Between two belt stages of a robot's tool-turning drive, this wheel receives the first belt: GT profile, 3 mm pitch, 10 mm wide, from a flanged 20-tooth motor pulley at 3:1. It sits on top of an 8 mm vertical shaft, on a spacer 12 mm across, which is the datum. The shaft ends 11.7 mm above it and has an M3 end screw with a 12 mm washer that must clamp the wheel. A 3 x 10 mm key stands 1.2 mm out of the shaft, and the belt's middle runs 5.7 mm up.

Below, four M4 socket screws lock the bearing housing, at 15 mm and 14 mm from the axis in the two directions. A driver must still reach them with the wheel in place. Peak torque is 2.9 N m at up to 1,000 rpm. 600 are made a year.

Three times 20 teeth makes 60, or 56.5 mm across the tips. The blank is sawn from toothed 6061 bar, turned, drilled and broached.

The width is 12 mm. That covers the 10 mm belt at its given height, and it stands 0.3 mm above the shaft's end, so the screw clamps the wheel instead of bottoming on the shaft. The motor pulley's flanges guide the belt, so plain ends are enough.

The bore is 8.01 mm for a close fit. A 3 mm keyway, 1.4 mm deep, runs right through, as a broach needs. The key's straight part is 7 mm long, so at peak it presses with 2.9 / 0.004 / (1.2 × 7) = 86 MPa, well under the alloy's yield.

Four 10 mm holes on a 40 mm circle let a hexagon driver through to the housing's screws. They leave 2.1 mm of metal under the tooth grooves.

The model, in CadQuery:

```python
"""Idler pulley."""

import math
import cadquery as cq

LEAD_IN = 0.5

KEY_WIDTH, KEY_IN_HUB = 3, 1.4
DRIVEN_TEETH = 60
BELT_PITCH = 3
BELT_LAND = 0.38
TOOTH_DEPTH, TOOTH_R, TOOTH_BLEND = 1.15, 0.87, 0.35  # the belt's round tooth fills the pulley's groove without play


def pitch_radius(teeth):
    return teeth * BELT_PITCH / (2 * math.pi)


def tip_radius(teeth):
    return pitch_radius(teeth) - BELT_LAND


BEARING_BORE = 8
WHEEL_BORE = BEARING_BORE + 0.01
WHEEL_W = 12


def toothed_wheel(teeth, width, phase=0.0):
    """Round grooves with blended tips; a tooth stands at the angle phase."""
    r = tip_radius(teeth)
    grooves = (
        cq.Workplane("XY")
        .polarArray(r - TOOTH_DEPTH + TOOTH_R, 0, 360, teeth)
        .circle(TOOTH_R)
        .extrude(width)
    )
    return (
        cq.Workplane("XY")
        .circle(r)
        .extrude(width)
        .cut(grooves)
        .edges("|Z")
        .fillet(TOOTH_BLEND)
        .rotate((0, 0, 0), (0, 0, 1), phase + 180 / teeth)
    )


def seat(d, depth):
    """A bore with a lead-in at its mouth."""
    return (
        cq.Workplane("XZ")
        .polyline([(0, 0), (d / 2 + LEAD_IN, 0), (d / 2, LEAD_IN), (d / 2, depth), (0, depth)])
        .close()
        .revolve(360, (0, 0), (0, 1))
    )


hub_keyway = cq.Workplane("XY").box(
    BEARING_BORE / 2 + KEY_IN_HUB, KEY_WIDTH, WHEEL_W, centered=(False, True, False)
)

# a driver reaches the housing's screws through them
wheel_holes = cq.Workplane("XY").polarArray(40 / 2, 45, 360, 4).circle(10 / 2).extrude(WHEEL_W)

wheel = (
    toothed_wheel(DRIVEN_TEETH, WHEEL_W)
    .cut(seat(WHEEL_BORE, WHEEL_W))
    .cut(hub_keyway)
    .cut(wheel_holes)
)

result = wheel
```
